The foot of a bench-mounted robot arm carries the first joint and lets the supply cable in. Datum: centre of the mounting face, z up, cable toward −y.

- Bench: four M8 bolts with 16 mm washers on a 132 mm circle, at 45° to the axes; two 8 mm dowels on that circle, on the x axis.
- Joint: flange face at z = 23, 116 across; pilot 88 × 5 mm; ten M4 screws on a 100 mm circle at 0, ±30, ±60° and opposite, reaching 8.2 mm in; M3 alignment screw from +y at z = 20.5.
- Cable: 8 mm, axis at z = 8.2, in a rubber bush for a 12 mm hole, 14 mm deep, with a 13.4 mm bead at its inner end.
- Inside: M3 screws at (±9, −37), (24, 0) and (8, 35), reaching up to 3.7 mm into the floor; none may touch the bench.
- Moment 150 N m at peak, 220 when a brake slips. Width up to 170 mm. IP54.
- 3,000 a year.

The foot is round and its faces must be true to each other, so I turn it from 6061 bar and mill only the bolt pockets, holes and cable way. The washers reach 74 mm from the axis, which sets the diameter at 149 mm.

The upper wall runs from the 88 mm pilot seat to 116 mm. That gives a 14 mm wall for the M4 threads, which are 9.5 mm deep and blind. Each M8 bolt sits in a pocket that flares outward, with room for its washer and a hexagon key beside the wall, and bears on 9 mm of metal. At 220 N m a pair of bolts 93 mm from the other pair shares 2,400 N, 1,200 N each, which is little for M8.

The floor is 4.2 mm thick, so the M3 screws end at least 0.5 mm above the bench. Their threads run through and need sealing with threadlocker. A groove at the end of the cable's hole catches the bush's bead. The part is tumbled and left bare, since the cable's screen and earth wire need metal contact on its floor.

The part in FreeCAD (millimetres):

```python
"""Base."""

import math
import FreeCAD as App
import Part
from FreeCAD import Vector

SHOULDER_HEIGHT = 89.2
PITCH = {3: 0.5, 4: 0.7, 5: 0.8, 6: 1}
PILOT_PLAY = 0.045  # a side, between modules
LEAD_IN = 0.5
EDGE = 0.3
DOG_THREAD = 7
DOG_WAY = 3.2


class LARGE:
    """Sizes of the large joint module. z runs from the output face to the cap, and the branch points along +y."""

    # Skin
    R = 58
    H = 66.2  # the branch's axis
    # Flange between modules
    PILOT_R = 44
    M = 4
    SCREW_R, THREAD = 50, 9.5
    SCREWS = [side + a for side in (0, 180) for a in (-60, -30, 0, 30, 60)]
    DOG_Z, DOG_ANGLE = -2.5, 270


X, Y, Z = Vector(1, 0, 0), Vector(0, 1, 0), Vector(0, 0, 1)
BASE_R, BASE_EDGE, BASE_SLOPE = 74.5, 15, 18
BASE_H = SHOULDER_HEIGHT - LARGE.H
BASE_FACE = App.Placement(Vector(0, 0, BASE_H), App.Rotation(Z, 180))  # its alignment screw lies opposite the cable
BASE_FLOOR = 4.2  # its screws end 0.5 short of the mounting face
BOLT_R, BOLT_HOLE, BOLT_SEAT = 66, 8.5, 9  # four M8 on a 132 circle
NOTCH_R, NOTCH_FLARE = 8.25, 50  # takes an ISO 7089 washer
DOWEL_D, DOWEL_DEPTH = 8, 8
CABLE_D = 8
CABLE_Z = BASE_FLOOR + CABLE_D / 2
BUSH_D, BUSH_L = 12, 14
BEAD_D, BEAD_W = 13.4, 2  # the bush catches in a groove at the end of its seat
EARTH_AT = (24, 0)
SADDLE_Y, SADDLE_SCREW_X = -37, 9
SADDLE_SCREWS = [(side * SADDLE_SCREW_X, SADDLE_Y) for side in (1, -1)]
BASE_TIE_AT = (8, 35)  # the screw of the tie mount


def polar(radius, angle):
    return radius * math.cos(math.radians(angle)), radius * math.sin(math.radians(angle))


def circle_of(radius, angles):
    """Points on a circle: at the angles given, or so many evenly spaced, the first half a step from +x."""
    if isinstance(angles, int):
        angles = [(k + 0.5) * 360 / angles for k in range(angles)]
    return [polar(radius, a) for a in angles]


def outline(*corners):
    """Flat face from corners (x, y); a third number is a chamfer, or a radius if negative."""
    points, edges = [], []
    for i, (x, y, *size) in enumerate(corners):
        corner = Vector(x, y, 0)
        if not size:
            points.append((corner, corner))
            continue
        before = (Vector(*corners[i - 1][:2]) - corner).normalize()
        after = (Vector(*corners[(i + 1) % len(corners)][:2]) - corner).normalize()
        if size[0] > 0:
            start, end = corner + before * size[0], corner + after * size[0]
            edge = Part.LineSegment(start, end)
        else:
            radius, half = -size[0], before.getAngle(after) / 2
            way = radius / math.tan(half)
            start, end = corner + before * way, corner + after * way
            middle = corner + (before + after).normalize() * (radius / math.sin(half) - radius)
            edge = Part.Arc(start, middle, end)
        points.append((start, end))
        edges.append((i, edge.toShape()))
    bends = dict(edges)
    ordered = []
    for i, (start, end) in enumerate(points):
        if i in bends:
            ordered.append(bends[i])
        ordered.append(Part.LineSegment(end, points[(i + 1) % len(points)][0]).toShape())
    return Part.Face(Part.Wire(ordered))


def section(*corners):
    """Half section of a round piece from corners (r, z); a third number is a chamfer, or a radius if negative."""
    return outline(*corners).rotated(Vector(0, 0, 0), X, 90)


def turned(half):
    return half.revolve(Vector(0, 0, 0), Z, 360)


def tapped(d, depth):
    """A blind tapped hole, down from z = 0; the drill goes two pitches deeper."""
    core, end = (d - PITCH[d]) / 2, -depth - 2 * PITCH[d]
    return turned(section((0, 0), (0, end), (core, end), (core, -depth), (d / 2, -depth), (d / 2, 0)))


def dog_seat(m):
    """Where a seam's alignment screw bears on the pilot; its z points outward."""
    return (App.Placement(Vector(0, 0, 0), App.Rotation(Z, m.DOG_ANGLE))
            * App.Placement(Vector(m.PILOT_R - PILOT_PLAY, 0, m.DOG_Z), App.Rotation(Y, 90)))


def dog_thread(m):
    """Through the wall round a pilot's seat."""
    outside = m.R - m.PILOT_R + 1
    return turned(section((0, -0.5), (1.5, -0.5), (1.5, DOG_THREAD), (DOG_WAY / 2, DOG_THREAD), (DOG_WAY / 2, outside), (0, outside)))


def base_section():
    return section((0, 0), (BASE_R, 0, LEAD_IN), (BASE_R, BASE_EDGE, -1), (LARGE.R, BASE_SLOPE, -3),
                   (LARGE.R, BASE_H, EDGE), (0, BASE_H))


def pilot_section():
    return section((0, BASE_FLOOR), (LARGE.PILOT_R, BASE_FLOOR, -0.4), (LARGE.PILOT_R, BASE_H - LEAD_IN),
                   (LARGE.PILOT_R + LEAD_IN, BASE_H), (LARGE.PILOT_R + LEAD_IN, BASE_H + 1), (0, BASE_H + 1))


def notch_corners():
    """The flared pocket round a base bolt that lies on +x: mouth, apex, mouth."""
    apex = BOLT_R - NOTCH_R / math.sin(math.radians(NOTCH_FLARE))
    dx, dy = polar(36, NOTCH_FLARE)
    return [(apex + dx, dy), (apex, 0, -NOTCH_R), (apex + dx, -dy)]


# The skin's seam lies in a notch
base = turned(base_section()).rotated(Vector(0, 0, 0), Z, 45)
base = base.cut(turned(pilot_section()))

notch = outline(*notch_corners()).extrude(Vector(0, 0, BASE_H)).translated(Vector(0, 0, BOLT_SEAT))
for angle in (45, 135, 225, 315):
    base = base.cut(notch.rotated(Vector(0, 0, 0), Z, angle))

for x, y in circle_of(BOLT_R, 4):
    base = base.cut(Part.makeCylinder(BOLT_HOLE / 2, BASE_H + 2, Vector(x, y, -1)))
for x, y in circle_of(BOLT_R, (0, 180)):
    base = base.cut(Part.makeCylinder(DOWEL_D / 2, DOWEL_DEPTH, Vector(x, y, 0)))

thread = tapped(LARGE.M, LARGE.THREAD)
for x, y in circle_of(LARGE.SCREW_R, LARGE.SCREWS):
    base = base.cut(thread.translated(Vector(x, y, BASE_H)))
base = base.cut(dog_thread(LARGE).transformed((BASE_FACE * dog_seat(LARGE)).toMatrix()))

for x, y in (EARTH_AT, BASE_TIE_AT, *SADDLE_SCREWS):
    base = base.cut(Part.makeCylinder(1.5, BASE_H + 2, Vector(x, y, -1)))

# The cable's way in, from 1 outside the skin
outside = Vector(0, -BASE_R - 1, CABLE_Z)
base = base.cut(Part.makeCylinder(BUSH_D / 2, BUSH_L + 1, outside, Y))
base = base.cut(Part.makeCylinder(CABLE_D / 2 + 0.25, BASE_R - LARGE.PILOT_R + 0.5 + 1, outside, Y))
base = base.cut(Part.makeCylinder(BEAD_D / 2, BEAD_W, Vector(0, -BASE_R + BUSH_L - BEAD_W, CABLE_Z), Y))

result = base.removeSplitter()
Part.show(result)
```
